Design the water tank, without its rear lid, for a toy's ultrasonic mist nozzle: at least 4 ml beside the wick, filled by dropper, 200,000 a year. From the nozzle's axis and the tank's front face, a silicone ring 19 mm across holds the atomiser disc and is squeezed to 3.1 mm in the front; behind it sits a wick tube 9.5 mm across, reaching 33 mm back, with a 13.5 by 0.9 mm flange that has flats 11.3 mm apart. A retainer plate 1.5 mm thick has 1.96 mm holes at x = ±11.1, y = −3.4 and must hold by them alone until two 2 mm screws go in at x = ±13.1, y = 0; the panel beyond has 2.1 mm holes in line with the first pair. The stopper, a 6.8 mm plug with a 10.7 mm head, sits 18.3 mm above the axis and 13 mm back. Behind its front flange the tank has 23.4 mm of width, and 44 mm of length with the lid.

The width allows a round body of about 22 mm, with a flat underneath. A room 31.4 mm long then holds about 5 ml once the wick tube has taken its share. The rear is left open, so one core forms the whole room, and the lid can be welded on. ABS moulds and welds well.

At the front, a 19.4 mm recess 3.1 mm deep sets the silicone's squeeze by its depth, not by how hard the screws are driven. A second step takes the wick tube's flange, and its flats stop the tube turning. Two 2 mm pegs grip the retainer's holes and reach on with tapered tips to find the panel. The ears are 2 mm thick and take the screws.

The filler neck stands across the draw, so a slide forms it. Its bore is about 6 mm, which squeezes the 6.8 mm plug.

CAD program (CadQuery, mm):

```python
"""Tank. Holds 5 ml beside the wick. Two pegs carry the retainer and find the panel.
z runs forward along the nozzle's axis, with the tank's front face at z = -4.5; y is up."""

from math import radians, sqrt, tan
import cadquery as cq

DRAFT = 1
RIB_DRAFT = 0.6
RUN = 0.2  # play round the wick tube and its flange, on the diameter
CLEAR_2 = 2.3
BOSS_2 = 4.4
EAR_X = 13.1
RETAINER_Z, TANK_Z, TANK_EAR_Z, SEAT_Z, TANK_WALL_Z, TANK_END = -3, -4.5, -6.5, -7.6, -9.6, -41
TANK_R = 11
TANK_FLAT = -7.1
SEAL_D = 19
TANK_INSET = 1.7
TANK_PEGS, TANK_PEG_D, TANK_PEG_END = [(-11.1, -3.4), (11.1, -3.4)], 2, -1
WICK_TUBE_D = 9.5
WICK_FLANGE = (13.5, 0.9)
NECK_Z = -17.5
NECK_D = 8.5
NECK_BORE = 6
NECK_TOP = 18.3


def lean(height, draft=DRAFT):
    return abs(height) * tan(radians(draft))


def drafted(sketch, root, tip, draft=DRAFT):
    """A sketch extruded from height root to height tip, narrowing by the draft."""
    solid = sketch.extrude(abs(tip - root), taper=draft)
    if tip < root:
        solid = solid.mirror("XY")
    return solid.translate((0, 0, root))


def post(d, root, tip, draft=RIB_DRAFT):
    """A round boss or core pin, d across at its tip."""
    plan = cq.Workplane("XY").circle(d / 2 + lean(tip - root, draft))
    return drafted(plan, root, tip, draft)


def bore(d, z0, z1):
    return post(d, z0, z1, 0)


def turned(points):
    """A section of (radius, height) revolved about z."""
    return cq.Workplane("XZ").polyline(points).close().revolve(360, (0, 0), (0, 1))


def eared_ring(z0, z1):
    plan = cq.Workplane("XY", origin=(0, 0, z0))
    height = z1 - z0
    return (
        plan.circle(TANK_R).extrude(height)
        .union(plan.slot2D(2 * EAR_X + BOSS_2 + 0.2, BOSS_2 + 0.2).extrude(height))
        .union(plan.pushPoints(TANK_PEGS).circle(BOSS_2 / 2).extrude(height))
        .cut(plan.pushPoints([(-EAR_X, 0), (EAR_X, 0)]).circle(CLEAR_2 / 2).extrude(height))
    )


def tank_section(i):
    r, flat = TANK_R - i, TANK_FLAT + i
    x = sqrt(r**2 - flat**2)
    return cq.Workplane("XY").moveTo(x, flat).threePointArc((0, r), (-x, flat)).close()


def wick_flange(play=0):
    """The wick tube's flange, grown by play on each side; its two flats stop the tube turning."""
    disc = cq.Workplane("XY").circle(WICK_FLANGE[0] / 2 + play)
    flats = cq.Workplane("XY").rect(SEAL_D, WICK_TUBE_D + 2 * (0.9 + play))
    end = SEAT_Z - WICK_FLANGE[1]
    return drafted(disc, SEAT_Z, end, 0).intersect(drafted(flats, SEAT_Z, end, 0))


def tank_room():
    return drafted(tank_section(TANK_INSET), TANK_END, TANK_WALL_Z, RIB_DRAFT)


def on_neck(solid):
    """Stands a solid made along z upright on the neck's axis."""
    return solid.rotate((0, 0, 0), (1, 0, 0), -90).translate((0, 0, NECK_Z))


tank = eared_ring(TANK_EAR_Z, TANK_Z)
r = TANK_PEG_D / 2
peg = turned([(0, TANK_Z), (r, TANK_Z), (r, RETAINER_Z + 0.7), (r - 0.3, TANK_PEG_END), (0, TANK_PEG_END)])
for x, y in TANK_PEGS:
    tank = tank.union(peg.translate((x, y, 0)))

tank = (
    tank.union(post(2 * TANK_R - 0.1, TANK_EAR_Z, TANK_WALL_Z))
    .union(drafted(tank_section(0.1), TANK_WALL_Z, TANK_END, RIB_DRAFT))
    .union(on_neck(post(NECK_D, 0, NECK_TOP)))
    .cut(on_neck(post(NECK_BORE - 0.2, NECK_TOP, 0)))
    .cut(tank_room())
    .cut(post(SEAL_D + 0.4, TANK_Z, SEAT_Z, DRAFT))
    .cut(wick_flange(RUN / 2))
    .cut(bore(WICK_TUBE_D + RUN, SEAT_Z, TANK_WALL_Z))
)

result = tank
```
